The patrol robot listens to transformers with a microphone beside its camera housing. Please draw the bracket between the two.

Take the microphone's axis as height zero and the housing's upright side as the face to measure out from. The microphone is a plain tube, 30 in diameter and 88 long, 102 g with its plug. It lies level along the housing, 46.5 out, and is glued in. The housing has two M3 threads, 6 deep, 17.5 below the axis and 12 to each side of the bracket's middle. Its upright side ends 21 below the axis, where a bevel leads inward.

A sunshield's skirt hangs 12 out from the housing and ends 12 above the axis. The bracket has to pass under it without touching.

It sees rain, sun and the odd knock, say 20 N on the microphone. Quantity: 200 a year.

A ring held out from a flat foot would need two set-ups to mill. At 200 a year it is printed in PA12 powder in one piece. It is then painted, with the bore masked for the glue, because bare PA12 turns brittle in the sun.

The ring is 30 long with a 30.3 bore, which leaves 0.15 mm all round for glue, and its wall is just under 3 mm. It starts 28.5 out from the housing, so it stays well outside the sunshield's skirt.

A neck 12 wide and 15 high joins ring and foot. Its top is 6 above the axis, so it passes 6 mm below the skirt. A 20 N knock along the housing, its weaker way, bends it with 20 × 40.5 / 360 = 2.3 MPa, little for nylon.

The foot is 36 × 30 and 6 thick. It is set low, reaching 24 below the axis, to take both screws. Its lowest 3 mm hang free over the housing's bevel, and leave enough nylon below the holes. The screws lie just behind the ring's lower edge, so a ball-ended key has to come in slightly from below. Their holes are 3.4.

The part in OpenSCAD (millimetres):

```openscad
// Microphone holder. Drawn on the housing's flat: z outward, x along the housing, y up from the microphone's axis.

$fn = 96;
eps = 0.01;

SIDES = [-1, 1];
CLEAR_3 = 3.4;  // clearance hole for M3, ISO 273 medium

// the microphone's axis: up from the housing's middle, the bracket's middle forward from the housing's rear end, and out from its side; then the diameter
MIC_Y = -14;
MIC_Z = 188;
MIC_X = 46.5;
MIC_D = 30;
MIC_FOOT_T = 6;
MIC_SCREWS = [for (s = SIDES) [-31.5, MIC_Z + s * 12]];

module holes(places, d, depth) {
    for (p = places)
        translate([p[0], p[1], -eps])
            cylinder(d = d, h = depth + 2 * eps);
}

module brick(x0, x1, y0, y1, z0, z1) {
    translate([x0, y0, z0])
        cube([x1 - x0, y1 - y0, z1 - z0]);
}

module window(centre, width, height, radius) {
    translate(centre)
        offset(r = radius)
            square([width - 2 * radius, height - 2 * radius], center = true);
}

module along_mic(r, length) {
    translate([0, 0, MIC_X])
        rotate([0, 90, 0])
            cylinder(r = r, h = length, center = true);
}

module holder() {
    difference() {
        union() {
            linear_extrude(MIC_FOOT_T)
                window([0, -9], 36, 30, 4);
            brick(-6, 6, -9, 6, MIC_FOOT_T - eps, MIC_X - MIC_D / 2);
            along_mic(MIC_D / 2 + 3, 30);
        }
        along_mic(MIC_D / 2 + 0.15, 30 + 2 * eps);
        holes([for (p = MIC_SCREWS) [p[1] - MIC_Z, p[0] - MIC_Y]], CLEAR_3, MIC_FOOT_T);
    }
}

holder();
```
